Three times a year we need a stand for a small scanning sonar on the top deck of an underwater robot. The sonar weighs 330 g, is 54 mm across at its back and must lean 12° toward the bow. Its sensing head, which starts 56 mm from its back, has to look over a float and lifting eyes that reach 77 mm above the deck. Its back has two M4 threads, 8 deep, 20 to port and starboard of its axis. A plug 15 across and 14 long hangs from the back, 14 ahead of the axis, and its 10 mm cable leaves aft, 8 below the back. The deck is a 15 mm plastic plate with holes for 4.2 mm tapping screws from below, 21 ahead and 21 aft of the stand's centre. Under the stand it also has a 23 mm hole, 15 to starboard and 1 aft of that centre. In this hole the relief valve of a battery pack ends 1 below the deck's top and blows off upward through four 4 mm outlets. It works in mine water at 500 m.

The lean, the plug's pocket and the deep screw holes would take several set-ups to mill, so this is one print in PA12, which water doesn't corrode. It is a tube of 59 mm with a 24 mm bore, cut off at 12° and 44 mm high on its axis. That lifts the lowest edge of the sensing head to about 93 mm, 16 above the eyes.

A slot 17 mm wide runs from just ahead of the plug out through the aft wall. It leaves 1 mm on each side of the plug, nearly 2 mm below it, and a way out for the cable.

The sonar's M4 screws go in from the foot, through 8 mm counterbores that follow the lean and leave 10 mm under each head. So the sonar is fitted first, and then the stand goes onto the deck. Two 3.3 mm pilot holes, 12 deep, take the deck's tapping screws.

A plain foot would cover about three quarters of the battery valve's hole. Over three of the four outlets it would leave the gas a gap of only 1 mm on its way to the bore, and silt can close that. So the foot has a recess over that hole, 24 mm across and 5 deep, which makes the gap 6 mm. It opens into the bore over about 90 mm², against 50 for the four outlets together, and the gas leaves through the slot. Outside the recess the wall is still nearly 2.5 mm thick.

The part in FreeCAD (millimetres):

```python
"""Sonar pedestal."""

import FreeCAD as App
import Part
from FreeCAD import Vector
from math import radians, tan

PLUG_D = 15
SONAR_R = 28
CAN_SCREW_R = 20
SONAR_PLUG_X = -14
SONAR_LEAN = 12
PEDESTAL_H = 44
PEDESTAL_PILOT = 21
VALVE_AT, VALVE_RECESS = (-1, -15), (24, 5)  # x ahead and y to port of the battery valve under the foot; diameter and depth of the recess over it
CLEAR = {4: 4.5}
SINK = {4: 8}
PILOT = {4.2: 3.3}
Z = Vector(0, 0, 1)
BOTH = (-1, 1)


def clear(mouth, screw, depth, sink):
    """The room of a screw and its head, up from the mouth."""
    start = mouth - Z
    head = Part.makeCylinder(SINK[screw] / 2, sink + 1, start)
    return head.fuse(Part.makeCylinder(CLEAR[screw] / 2, depth + 2, start))


def pilot(mouth, d, depth):
    """A blind bore, up from the mouth, that ends in the drill's point."""
    r = d / 2
    bore = Part.makeCylinder(r, depth + 1, mouth - Z)
    return bore.fuse(Part.makeCone(r, 0, r / tan(radians(59)), mouth + Z * depth))


ON_PEDESTAL = App.Placement(Vector(0, 0, PEDESTAL_H), App.Rotation(Vector(0, 1, 0), SONAR_LEAN))

SONAR_BOLTS = [
    clear(Vector(0, s * CAN_SCREW_R, -50), 4, 50, 40).transformed(ON_PEDESTAL.toMatrix())
    for s in BOTH
]

pedestal = Part.makeCylinder(SONAR_R + 1.5, 2 * PEDESTAL_H)
pedestal = pedestal.cut(Part.makeCylinder(12, 2 * PEDESTAL_H + 2, Vector(0, 0, -1)))

above = Part.makeBox(4 * SONAR_R, 4 * SONAR_R, 2 * PEDESTAL_H, Vector(-2 * SONAR_R, -2 * SONAR_R, 0))
pedestal = pedestal.cut(above.transformed(ON_PEDESTAL.toMatrix()))

slot_end = PLUG_D / 2 + 2 - SONAR_PLUG_X
slot = Part.makeBox(slot_end + 2 * SONAR_R, 17, PEDESTAL_H + 20, Vector(-2 * SONAR_R, -8.5, PEDESTAL_H - 20))
pedestal = pedestal.cut(slot)

# the valve's gas passes here into the bore, and out through the slot
recess = Part.makeCylinder(VALVE_RECESS[0] / 2, 2 * VALVE_RECESS[1], Vector(*VALVE_AT, -VALVE_RECESS[1]))
pedestal = pedestal.cut(recess)

for bore in SONAR_BOLTS + [pilot(Vector(s * PEDESTAL_PILOT, 0, 0), PILOT[4.2], 12) for s in BOTH]:
    pedestal = pedestal.cut(bore)

result = pedestal.removeSplitter()
Part.show(result)
```
